- The sliding part of a ball robot's column. It carries the throwing head up and down by 200 mm while 40 mm balls rise through it.
- Datum: the column's axis, and the head's foot in its lowest position (height 0).
- Outside: slides in a 56 mm column bore and a clamp sleeve of 55.1 mm bore that ends at height 0. At least 100 mm must stay held at full height.
- Inside: passes over a fixed ball tube, 45 mm outside, top at -26 mm.
- Key in the sleeve: 5 mm wide, 12 mm tall, at -46 mm, on the far side. It guides the slide and ends the stroke both ways.
- Head: socket 55.1 mm across and 32 mm deep, two M4 screws at 5.5 and 14.5 mm, far side.
- Flat cable 15.4 x 1.4 mm: rises inside, out of the balls' way, and leaves at 157.5° from the front, counted toward the far side, above 11 mm. There the head's socket has a slot 17 mm wide, open from its foot up to 19 mm. The head must lift off without unthreading it.
- Load: 3 kg, and 15 N·m from a shove.
- Need: 3,000 a year.

Ball guides, cable lane and key strip all run the full length, so an extruded section gives them at no extra cost. The outside is then turned to 55 mm for the sliding fit.

Eight fins form a 46 mm bore, which clears the fixed tube by 0.5 mm all round and guides the balls above it. Between two fins, lips hold the cable by its edges.

The fin on the far side is 10 mm wide and makes the wall 4.5 mm thick. It takes the 2.5 mm deep keyway, 212 mm long for 200 mm of stroke plus the key, and gives the M4 screws their thread.

At 348 mm length, 116 mm stays held at full height. The wall is 1.5 mm: 15 N·m on a 55 x 52 tube is under 5 MPa. The cable's notch is open to the top end and the head's slot to its foot, so the head lifts straight off.

The part in CadQuery (millimetres):

```python
"""Lift tube, drawn from its own foot, which is 316 mm under the brief's height 0; x points to the front, y to the far side. LIFT_FOOT and CLAMP_Z are heights from the floor."""

import math
import cadquery as cq

LIFT_D, LIFT_WALL, LIFT_FIN_R, LIFT_FOOT, LIFT_STROKE = 55, 1.5, 23, 493, 200
CLAMP_Z = 701
CLAMP_H = 108
KEY_Z, KEY_W, KEY_L, KEY_DEPTH = 62, 5, 12, 2.5
PAN_Z = CLAMP_Z + CLAMP_H
SOCKET_H = 32
NECK_SCREW_ZS, WIRE_ANGLE = (5.5, 14.5), 157.5
WIRE_NOTCH_W = 16
WIRE_NOTCH_Z = 11


def polar(radius, angle):
    return radius * math.cos(math.radians(angle)), radius * math.sin(math.radians(angle))


def side(y):
    """x and z as seen from the near side; lengths run toward -y."""
    return cq.Workplane("XZ", origin=(0, y, 0))


def arc_slot(radius, start, end, width):
    """A round-ended slot outline along an arc about the z axis."""
    inner, outer, middle = radius - width / 2, radius + width / 2, (start + end) / 2
    (x0, y0), (dx0, dy0) = polar(radius, start), polar(width / 2, start - 90)
    (x1, y1), (dx1, dy1) = polar(radius, end), polar(width / 2, end + 90)
    return (
        cq.Workplane("XY")
        .moveTo(*polar(outer, start))
        .threePointArc(polar(outer, middle), polar(outer, end))
        .threePointArc((x1 + dx1, y1 + dy1), polar(inner, end))
        .threePointArc(polar(inner, middle), polar(inner, start))
        .threePointArc((x0 + dx0, y0 + dy0), polar(outer, start))
        .close()
    )


LIFT_L = PAN_Z + SOCKET_H - LIFT_FOOT
KEYWAY = (CLAMP_Z + KEY_Z - LIFT_STROKE - LIFT_FOOT, CLAMP_Z + KEY_Z - LIFT_FOOT)  # the key's middle at both ends of the stroke

# Fins guide the balls; two have lips that hold the flat harness by both edges, and the wide one takes the keyway.
fins = cq.Workplane("XY").polarArray(LIFT_D / 2 - 3, 0, 360, 8).rect(5, 1.6).extrude(LIFT_L)
wide_fin = cq.Workplane("XY").center(0, LIFT_D / 2 - 4).rect(10, 6.6).extrude(LIFT_L)

# extruded, and turned on its outside
tube = (
    cq.Workplane("XY")
    .circle(LIFT_D / 2)
    .circle(LIFT_D / 2 - LIFT_WALL)
    .extrude(LIFT_L)
    .union(fins)
    .union(wide_fin)
)
for s in (-1, 1):
    start, end = sorted((WIRE_ANGLE + 9 * s, WIRE_ANGLE + 22 * s))
    tube = tube.union(arc_slot(LIFT_FIN_R + 0.6, start, end, 1.1).extrude(LIFT_L))
tube = tube.cut(cq.Workplane("XY").circle(LIFT_FIN_R).extrude(LIFT_L))
tube = tube.faces("|Z").edges("%CIRCLE").edges(cq.selectors.RadiusNthSelector(-1)).chamfer(0.5)

keyway = (
    side(LIFT_D / 2)
    .center(0, sum(KEYWAY) / 2)
    .slot2D(LIFT_STROKE + KEY_L, KEY_W + 0.2, 90)
    .extrude(KEY_DEPTH)
)
neck_screws = (
    side(LIFT_D / 2)
    .pushPoints([(0, PAN_Z + z - LIFT_FOOT) for z in NECK_SCREW_ZS])
    .circle(4 / 2)
    .extrude(6)
)

notch_z0, notch_z1 = PAN_Z + WIRE_NOTCH_Z - LIFT_FOOT, LIFT_L + 5
wire_notch = (
    cq.Workplane("YZ", origin=(LIFT_D / 2, 0, (notch_z0 + notch_z1) / 2))
    .rect(WIRE_NOTCH_W, notch_z1 - notch_z0)
    .extrude(-7)
    .edges("|X")
    .fillet(1.5)
    .rotate((0, 0, 0), (0, 0, 1), WIRE_ANGLE)
)

result = tube.cut(keyway).cut(neck_screws).cut(wire_notch)
```
